Three identical bakelite handwheels work the feeds of a tool grinder. Bakelite would wear and crack on a keyed shaft, so each wheel is moulded round a bush, which is this part.

- Datum: the shaft's shoulder, against which the bush stands; lengths outward in mm.
- Shaft: 12 diameter over a length of 31, with a parallel key 4 x 4 x 20 to DIN 6885.
- Clamping: an M10 nut presses on the outer end through a washer of 20 diameter. The nut must not squeeze the bakelite.
- Wheel: its hub surrounds the bush from 10 to 31.5 and may neither turn nor slide on it.
- Dial, on two of the three wheels: bore 24, from 0.5 to 9.5. It is slid on after moulding and held by a set screw.
- Torque: 30 N on a grip at 52 radius, in both directions.
- Three per machine, 900 a year.

The bush takes 30 N x 52 mm = 1.56 N m from the bakelite to the key, and it takes the clamp force of the nut. It is 32 mm long: 1 mm more than the shaft's seat, so that the nut can clamp it. At 24 mm across it is wider than the washer, which therefore bears on steel only.

Two flats, 20 mm across, are milled from 16 to 26 mm. The bakelite fills them and so can neither turn nor slide. They end short of the outer face, which leaves a full collar there. At the flats 4 mm of wall remains round the 12 mm bore, and 3.9 mm at the keyway's corners.

The first 10 mm are turned to 23.95 mm, so the dial slides on. The third wheel uses the same bush without a dial.

The keyway runs right through, so it can be broached in one pass. Free-cutting steel suits 900 a year turned from bar, and zinc protects it.

The model, in OpenSCAD:

```openscad
// Handwheel bush.

$fn = 96;

eps = 0.01;

SIDES = [-1, 1];
RUN = 0.05;
BUSH_D = 24;
DIAL_SEAT = 10;
BUSH_L = 32;
BUSH_BORE = 12;
WHEEL_KEY = 4;
BUSH_KEY_FLOOR = 7.8;
BUSH_FLATS = 20;  // they key the bush in the moulding
BUSH_FLATS_Z = [16, 26];
EDGE = 0.3;

module bush_body() {
    bore_r = BUSH_BORE / 2;
    seat_r = (BUSH_D - RUN) / 2;
    bush_r = BUSH_D / 2;

    rotate_extrude()
        polygon([
            [bore_r + EDGE, 0],
            [seat_r - EDGE, 0],
            [seat_r, EDGE],
            [seat_r, DIAL_SEAT],
            [bush_r, DIAL_SEAT],
            [bush_r, BUSH_L - EDGE],
            [bush_r - EDGE, BUSH_L],
            [bore_r + EDGE, BUSH_L],
            [bore_r, BUSH_L - EDGE],
            [bore_r, EDGE]
        ]);
}

difference() {
    bush_body();

    // DIN 6885, 4 x 4
    translate([0, -WHEEL_KEY / 2, -eps])
        cube([BUSH_KEY_FLOOR, WHEEL_KEY, BUSH_L + 2 * eps]);

    for (side = SIDES)
        translate([-BUSH_D / 2, side > 0 ? BUSH_FLATS / 2 : -BUSH_D, BUSH_FLATS_Z[0]])
            cube([BUSH_D, BUSH_D - BUSH_FLATS / 2, BUSH_FLATS_Z[1] - BUSH_FLATS_Z[0]]);
}
```
